- Holds one motor's two cable sockets, power and encoder, upright inside a robot arm, so that plugs go in parallel to the mounting face.
- Datum: the mounting face, z = 0, and the front of the plate that holds the sockets, y = 0; x = 0 midway between the screws. The plugs come from −y.
- Fixing: two M3 threads at x = ±7, y = 19. At one of the three places the seat is a bar only 10 mm wide, with the threads on its middle line; nothing may stand out past the bar's far edge. At another, a screw boss of 9 mm radius rises from the seat at x = 22, y = 29.
- Power socket: body 16.0 × 11.8 mm. Encoder socket: 15.0 × 10.5 mm. Both snap in from behind, into a plate about 1.5 mm thick. Each has a catch 3.4 mm wide that stands 0.65 mm out of its upper side.
- Plugging force: 50 N.
- Earth: the power socket carries 220 V, so the bracket is bonded to the arm through its screws.
- Room: 45 mm wide, 28 mm high.
- Three per arm, 600 a year.

Snap-in sockets call for sheet of about 1.5 mm, and an upright plate on a flat foot is one bend. So the bracket is laser cut from 1.52 mm 5052-H32, which takes a 1.6 mm inside bend, and is then anodised, with the seats of the screws' heads masked: bare metal there earths it through the screws.

Both legs reach 24 mm. On the foot that is 5 mm past the screws, flush with the edge of the narrow bar. Its outer corners are cut back, which leaves 2.8 mm to the screw boss; a square corner would run into it.

The windows are the sockets' bodies plus 0.15 mm a side, centred at x = −9 and +9 and 14 mm up. A notch in each top edge passes the catch and stops a socket going in upside down. The lower edges stay 4.8 mm clear of the bend, so bending does not pull them out of shape.

At 40 mm wide, the strips on either side of the power window add up to 5.05 mm. They are the weakest place: if they alone take the push, 50 N × 6.05 mm over 1.94 mm³ is 156 MPa, below the sheet's yield of about 190 MPa.

The model, in OpenSCAD:

```openscad
// Socket bracket.

$fn = 96;
eps = 0.01;

PLATE_SHEET = 1.52;

SOCKET_WALL = 1.1;
SOCKET_PLAY = 0.15;
SOCKET_BARB = 0.65;
LATCH_WIDTH = 3.4;

// width and height of the plugs
LARGE_POWER = [13.8, 9.6];  // 6 way, 4.2 mm pitch, 600 V 9 A
ENCODER = [12.8, 8.3];  // 8 way, 3 mm pitch, 250 V 5 A
PLUGS = [LARGE_POWER, ENCODER];
SOCKET_X = [-9, 9];  // of power and encoder on their plate

BRACKET_HALF = 20;
BRACKET_LEG = 24;
BRACKET_BEND = 1.6;
BRACKET_ROW = 14;
BRACKET_HOLE = [7, 19];
BRACKET_CORNER = 3;
CLEARANCE = 3.4;  // for M3

BRACKET_HEEL = BRACKET_BEND + PLATE_SHEET;


// Its notch passes the socket's catch or latch, and keys the socket.
module socket_window(plug) {
    section = [for (side = plug) side + 2 * SOCKET_WALL];
    notch = section[1] / 2 + SOCKET_BARB + SOCKET_PLAY;
    square([for (side = section) side + 2 * SOCKET_PLAY], center = true);
    translate([-LATCH_WIDTH / 2 - SOCKET_PLAY, 0])
        square([LATCH_WIDTH + 2 * SOCKET_PLAY, notch]);
}

module rounded() {
    offset(r = BRACKET_CORNER) offset(delta = -BRACKET_CORNER) children();
}

// The outlines of foot and flange run on past the bend, where the sheet ends them.
module bracket_foot() {
    toe = BRACKET_HOLE[0] + 4;
    knee = BRACKET_LEG / 2;
    low = -2 * BRACKET_CORNER;
    difference() {
        rounded()
            polygon([
                [BRACKET_HALF, low], [BRACKET_HALF, knee], [toe, BRACKET_LEG],
                [-toe, BRACKET_LEG], [-BRACKET_HALF, knee], [-BRACKET_HALF, low]
            ]);
        for (way = [-1, 1])
            translate([way * BRACKET_HOLE[0], BRACKET_HOLE[1]])
                circle(d = CLEARANCE);
    }
}

module bracket_flange() {
    low = -2 * BRACKET_CORNER;
    difference() {
        rounded()
            translate([-BRACKET_HALF, low])
                square([2 * BRACKET_HALF, BRACKET_LEG - low]);
        for (i = [0 : len(PLUGS) - 1])
            translate([SOCKET_X[i], BRACKET_ROW])
                socket_window(PLUGS[i]);
    }
}

// Side view of the bent sheet, drawn as (y, z).
module bent_sheet() {
    difference() {
        offset(r = BRACKET_HEEL)
            translate([BRACKET_HEEL, BRACKET_HEEL]) square(BRACKET_LEG);
        offset(r = BRACKET_BEND)
            translate([BRACKET_HEEL, BRACKET_HEEL]) square(2 * BRACKET_LEG);
    }
}

module socket_bracket() {
    intersection() {
        rotate([90, 0, 90])
            linear_extrude(2 * BRACKET_HALF + 2, center = true)
                bent_sheet();
        translate([0, 0, -eps])
            linear_extrude(BRACKET_LEG + 2 * eps)
                bracket_foot();
        translate([0, BRACKET_LEG + eps, 0])
            rotate([90, 0, 0])
                linear_extrude(BRACKET_LEG + 2 * eps)
                    bracket_flange();
    }
}

socket_bracket();
```
